The carrying handle of a rental surveying instrument has plastic side shells that get scraped in vehicles and on walls. Design a strip that takes the scuffs on the right-hand shell. Positions in millimetres from the telescope's tilt axis: x toward the objective, y up.

- The shell's outer face is nearly flat and leans inward by 4° toward the top.
- The edge to protect runs up at x 30 from y 61 to 83, slants to x −13, y 122, then runs level to the handle's front end. That end slopes back and inward to x −53.
- A protective rail, 5 mm wide, comes up the body and ends at about x 30.5 to 35.5, y 61. The strip should carry its line on.
- Laid on its side with a jolt, the instrument presses with up to 215 N.
- Sun, rain, −20 to +50 °C; 500 a year.

The strip follows a shaped surface and is long and thin, so it is moulded. PC-ABS is tough enough for knocks down to −20 °C. Plain grades yellow and turn brittle in the sun, so it must be a UV-stabilised one.

It is 4.8 mm wide, close to the rail's 5 mm, and begins where the rail ends, so the two read as one line. From there it keeps to the edge of the flat face, up, along the slant and forward, then wraps round the sloping front end.

On the flat face it is 1.25 mm thick and stands 1.3 mm proud, so a wall or floor touches the strip before the shell. If 215 N rest on 10 mm of its length, the pressure is 215 / 48 = 4.5 MPa, which the plastic bears easily with the shell behind it. Its back follows the shell with a 0.05 mm gap for adhesive.

The side edges have 0.5° of draft a side, narrowing outward. Round the front end they run about 33 mm along the mould's pull, and without draft would drag there. The strip keeps its 4.8 mm on the flat face, so its innermost end is 2 × 33 × tan 0.5° = 0.6 mm wider, about 5.4 mm.

The model, in FreeCAD:

```python
"""Right rub strip; x and y from the tilt axis, z outward from a plane 67.3 to the right of the telescope's middle."""

import math
import FreeCAD as App
import Part
from FreeCAD import Vector

HANDLE_Z = 62.5
HANDLE = [(25, 52), (56.5, 52), (47, 92, 30), (-6, 145, 30), (-53.5, 146, 5), (-53.5, 117, 4), (-15, 117, 12), (25, 81, 12)]
HANDLE_ROWS = [(-15.3, 0, 0, 0), (-12, 0.05, 0.15, 0), (-8, 0.15, 0.35, 0), (-3, 0.3, 0.7, 0), (3, 0.5, 1.5, 0.2),  # z, inset, nose, lean
               (10.5, 1.1, 4, 1), (16, 2, 7.5, 2.5), (19.5, 3.2, 11, 3.5), (21.3, 5.2, 14.5, 4)]
STRIP_T = 1.3
HANDLE_TRIM = [(30.2, 55), (35, 55), (35, 85.5, 20), (-11, 127, 18), (-60, 124.5), (-60, 119.7), (-13, 122.3, 13), (30.2, 83.3, 15)]


def outline(corners):
    """A polygon through (x, y), or (x, y, radius) where the corner is round."""
    bends = []
    for before, here, after in zip(corners[-1:] + corners, corners, corners[1:] + corners):
        point = Vector(here[0], here[1], 0)
        if len(here) == 2:
            bends.append((point, None, point))
            continue
        radius = here[2]
        u = (Vector(before[0], before[1], 0) - point).normalize()
        v = (Vector(after[0], after[1], 0) - point).normalize()
        half = u.getAngle(v) / 2
        reach = radius / math.tan(half)
        middle = (u + v).normalize() * (radius / math.sin(half) - radius)
        bends.append((point + u * reach, point + middle, point + v * reach))
    edges = []
    for here, after in zip(bends, bends[1:] + bends[:1]):
        edges.append(Part.LineSegment(here[2], after[0]).toShape())
        if after[1] is not None:
            edges.append(Part.Arc(*after).toShape())
    return Part.Wire(edges)


def grown(corners, by, concentric=False):
    """The corners of a counter-clockwise polygon whose sides are moved outward; radii stay, unless the arcs keep their centres."""
    moved = []
    for before, here, after in zip(corners[-1:] + corners, corners, corners[1:] + corners):
        a, b = (Vector(q[1] - p[1], p[0] - q[0], 0).normalize() for p, q in ((before, here), (here, after)))
        point = Vector(here[0], here[1], 0) + (a + b) * (by / (1 + a.dot(b)))
        radii = here[2:]
        if concentric:
            radii = [r + math.copysign(by, by * a.cross(b).z) for r in radii]
        moved.append((point.x, point.y, *radii))
    return moved


def prism(corners, z0, z1, taper):
    """Extrudes from z0 to z1; with a taper it narrows toward z1."""
    narrowed = grown(corners, -(z1 - z0) * math.tan(math.radians(taper)), concentric=True)
    bottom = outline(corners).translated(Vector(0, 0, z0))
    top = outline(narrowed).translated(Vector(0, 0, z1))
    return Part.makeLoft([bottom, top], True, True)


def handle_skin(inset=0.0):
    sections = []
    for z, shrink, nose, lean in HANDLE_ROWS:
        corners = [(x + nose * (x < -40), y - nose / 5 * (y > 135), *r) for x, y, *r in grown(HANDLE, -shrink - inset)]
        depth = inset * (z / HANDLE_ROWS[-1][0]) ** 3 if z > 0 else inset * 0.1 * (z == HANDLE_ROWS[0][0])
        section = outline(corners)
        section.rotate(Vector(0, HANDLE_Z, 0), Vector(1, 0, 0), -lean)
        section.translate(Vector(0, 0, z - depth))
        sections.append(section)
    return Part.makeLoft(sections, True, False, False, 8)


def make_handle_trim():
    """The rub strip that carries the body's rail on up the handle."""
    trim = handle_skin(-STRIP_T)
    trim = trim.common(prism(grown(HANDLE_TRIM, 0.31), HANDLE_ROWS[0][0] + 0.3, 30, taper=0.5))  # the draft brings it to its true width at the flat face
    trim = trim.cut(handle_skin(-0.05))
    trim = trim.cut(Part.makeBox(140, HANDLE_Z - 1.5 - 40, 50, Vector(-70, 40, -20)))
    return trim.removeSplitter()


result = make_handle_trim()
Part.show(result)
```
